- Roof over a quadcopter's board stack. A 2 g video transmitter, 20 × 18 × 3 mm, is stuck to its underside at the centre.
- Datum: the stack's centre, X forward.
- It rests on five posts with M2 threads, 7 mm deep, at (22, ±11), (52, ±11) and (-55, 0).
- Four 76 mm propellers turn just below its level, centred on (±55, ±55). Their air must not be blocked.
- Both radio links work close by.
- Load: fifty times its own weight and the transmitter's, in a knock.
- 40 a year, for indoor use.

The propeller discs come to within 17 mm of the centre line. A strip 30 mm wide leaves them open by 2 mm a side, and 115.5 mm of length covers all five posts.

FR4 suits it because it doesn't screen the aerials, and routing gives the outline and holes in one setting. At 1.2 mm the plate weighs about 8 g. With the transmitter that is 10 g, or 5 N in a knock. Taken in the middle of the longest span, 5 N × 77 mm / 4 = 96 N mm, and over 7.2 mm³ that is 13 MPa, so strength isn't the question.

The post holes are 2.2 mm for M2, and an M2 × 6 screw gets 4.8 mm of thread. Corners are rounded by 3 mm. Two 4 mm holes lie on the centre line.

The model, in CadQuery:

```python
"""Top plate."""

import cadquery as cq

M2_CLEAR = 2.2
NOSE_X, NOSE_W = 56, 30
TAIL_END_W = 9
PLATE_T, PLATE_CORNER, PLATE_HOLE, PLATE_HOLES_X = 1.2, 3, 4, (-35, -2)
STANDOFF_ROWS, STANDOFF_Y = (22, 52), 11
TAIL_POST_X = -55
STANDOFFS = [(x, side * STANDOFF_Y) for x in STANDOFF_ROWS for side in (1, -1)] + [(TAIL_POST_X, 0)]


def make_top_plate():
    rear = TAIL_POST_X - TAIL_END_W / 2
    return (
        cq.Workplane("XY")
        .center((rear + NOSE_X) / 2, 0)
        .rect(NOSE_X - rear, NOSE_W)
        .extrude(PLATE_T)
        .edges("|Z")
        .fillet(PLATE_CORNER)
        .faces(">Z")
        .workplane(origin=(0, 0, PLATE_T))
        .pushPoints(STANDOFFS)
        .hole(M2_CLEAR)
        .pushPoints([(x, 0) for x in PLATE_HOLES_X])
        .hole(PLATE_HOLE)
    )


result = make_top_plate()
```
